- Job: guides one end of a robot's sprung wheel carrier up and down between two steel plates.
- Datum: upper face of the lower plate, z = 0. The upper plate's underside is at z = 141.
- Lower plate: 6 thick, reamed hole 9 H7, which must hold the rod upright. Upper plate: 5 thick, hole 9.1, dropped on last. Both plates are to be drawn onto the rod from outside.
- Two ball bushes of 12 bore run on it, centred at z = 39 and 69; they travel 15 down and 5 up.
- Worst load: the bushes push in opposite directions with 697 N each.
- A spring of 24 inside diameter and a sleeve of 13 bore surround it.
- Indoor air with some dust, and with the disinfectant mist that the robot sprays.
- 4,000 a year.

Balls rolling on the rod would dent soft steel, so I start from hardened and ground 12 mm h6 shafting and machine only its ends. Bare steel would rust in the mist, so the shafting must be ordered hard-chromed; the ends lose their chrome, but the plates cover them.

Each end gets a spigot of 9.02 diameter and 4.5 length. In the lower plate's 9 H7 hole that is a light press fit, which keeps the rod upright. In the upper plate's 9.1 hole it slips in with 0.08 play. Both spigots are shorter than their plates are thick, so a bolt clamps the plate against the rod's shoulder. The shoulders stand 141 apart and set the plates' spacing there; the whole rod is 150 long.

M6 threads, 22 deep, are cut in the soft core at both ends. The ends are alike, so the rod can't be fitted upside down.

With the carrier at its lowest, the bushes bend the rod with about 148 N × 87 mm = 12.9 N m. On 12 mm that is 76 MPa.

The part in CadQuery (millimetres):

```python
"""Guide rod. z = 0 is its lower end, 4.5 below the lower plate's upper face.

FLOOR_Z and PLATE_Z are the heights of the two plates' undersides above the ground.
"""

import cadquery as cq

FLOOR_Z = 70
FLOOR_T = 6
FLOOR_TOP = FLOOR_Z + FLOOR_T
PLATE_Z = 217
ROD_D = 12
ROD_THREAD = 22
ROD_SEAT = 9
ROD_GRIP = 0.02
ROD_SPIGOT_L = 4.5


def drilling(d, depth, thread, thread_depth):
    """A drilled hole with its 118 degree point, and the thread at its mouth."""
    return [(0, depth + 0.3 * d), (d / 2, depth), (d / 2, thread_depth), (thread / 2, thread_depth), (thread / 2, 0)]


ROD_L, ROD_SPIGOT_R = PLATE_Z - FLOOR_TOP + 2 * ROD_SPIGOT_L, (ROD_SEAT + ROD_GRIP) / 2
ROD_END = drilling(5, ROD_THREAD + 4, 6, ROD_THREAD) + [
    (ROD_SPIGOT_R - 0.5, 0),
    (ROD_SPIGOT_R, 0.8),
    (ROD_SPIGOT_R, ROD_SPIGOT_L),
    (ROD_D / 2 - 0.3, ROD_SPIGOT_L),
    (ROD_D / 2, ROD_SPIGOT_L + 0.8),
]
ROD_LINE = ROD_END + [(r, ROD_L - z) for r, z in ROD_END[::-1]]

rod = cq.Workplane("XZ").polyline(ROD_LINE).close().revolve(360, (0, 0, 0), (0, 1, 0))

result = rod
```
